We need the holder for a rubber safety edge across each end of a transfer cart, 80 a year. The edge stops the cart when it touches somebody. Its foot is 22 mm high and 24 deep, with a neck 18 mm high in front; it snaps in from the front and must come out again when it is worn. The rubber nose is 28 mm high, and the holder shouldn't stand above or below it. Between the edge's end caps there are 1498 mm. The cart's wall is flat, with M6 threads at the middle and at 300 and 586 mm to either side, all at one height. Cable sleeves of 7.7 mm come through the wall at ±200 mm. A groove in the foot, 13 mm wide and 5 deep, leaves room for screw heads.

The foot wants the same lipped channel along its whole length, which is what an extruded aluminium rail gives. I cut it from stock in 6063-T6 and drill it, so there is no tool to pay for.

The section is 28 mm high, like the nose, and 30 deep with 3 mm walls. That leaves 22 x 24 mm inside for the foot. Two lips narrow the mouth to 18 mm, so the rubber snaps behind them and can be pulled out again.

At 1496 mm the rail leaves 1 mm to each end cap. Five 6.6 mm holes in the back wall take the M6 screws, whose low heads vanish in the foot's groove. Two 10 mm holes at ±200 clear the cable sleeves.

The part in build123d (millimetres):

```python
"""End bumper rail."""

from build123d import *

WIDTH = 2000
CHAMFER = 120
SEAM = 1
CORNER_LEG = 120
CORNER_SCREW_IN = 12
BUMPER_H = 28
BUMPER_RAIL = 30
BUMPER_WALL = 3
END_BUMPER = 1514
EDGE_CAP = 8
SKIN_LEAD_HOLE = 10
END_LEAD_Y = 200
POST = 60
LONG_Y = 400
END_POST_Y = WIDTH / 2 - CHAMFER - CORNER_LEG + CORNER_SCREW_IN
END_SILL = (LONG_Y + POST / 2, END_POST_Y - POST / 2)
END_SILL_Y = sum(END_SILL) / 2
END_BUMPER_SCREWS = (-END_SILL_Y, -300, 0, 300, END_SILL_Y)
CLEAR = {3: 3.4, 4: 4.5, 5: 5.5, 6: 6.6, 8: 9, 10: 11, 12: 13.5, 16: 17.5}
BOTH = (-1, 1)
HANGING = (Align.CENTER, Align.CENTER, Align.MAX)
UP = (0, 0, 1)


def at(x, y, z, up=UP, along=None):
    """A place whose z axis points `up` and whose x axis points `along`."""
    return Plane((x, y, z), x_dir=along or ((0, 1, 0) if abs(up[0]) > 0.9 else (1, 0, 0)), z_dir=up).location


def span(ends):
    return ends[1] - ends[0]


def wall_holes(places, d, depth):
    """Holes that enter at each place, against its z axis."""
    with Locations(*places):
        Cylinder(d / 2, depth, align=HANGING, mode=Mode.SUBTRACT)


BUMPER_LIP = 2
BUMPER_SECTION = [(y, s * z) for s in BOTH for y, z in [
    (0, BUMPER_H / 2), (BUMPER_RAIL, BUMPER_H / 2), (BUMPER_RAIL, BUMPER_H / 2 - BUMPER_WALL - BUMPER_LIP),
    (BUMPER_RAIL - BUMPER_WALL, BUMPER_H / 2 - BUMPER_WALL - BUMPER_LIP),
    (BUMPER_RAIL - BUMPER_WALL, BUMPER_H / 2 - BUMPER_WALL), (BUMPER_WALL, BUMPER_H / 2 - BUMPER_WALL)][::-s]]


def bumper_rail(ends, screws, leads):
    """A lipped aluminium rail along x, with its back on y = 0."""
    with BuildPart() as rail:
        with BuildSketch(Plane.YZ.offset(ends[0])):
            Polygon(*BUMPER_SECTION, align=None)
        extrude(amount=span(ends))
        wall_holes([at(x, 0, 0, (0, -1, 0)) for x in screws], CLEAR[6], BUMPER_WALL)
        wall_holes([at(x, 0, 0, (0, -1, 0)) for x in leads], SKIN_LEAD_HOLE, BUMPER_WALL)
    return rail.part


half = END_BUMPER / 2 - EDGE_CAP - SEAM

result = bumper_rail((-half, half), END_BUMPER_SCREWS, (-END_LEAD_Y, END_LEAD_Y))
```
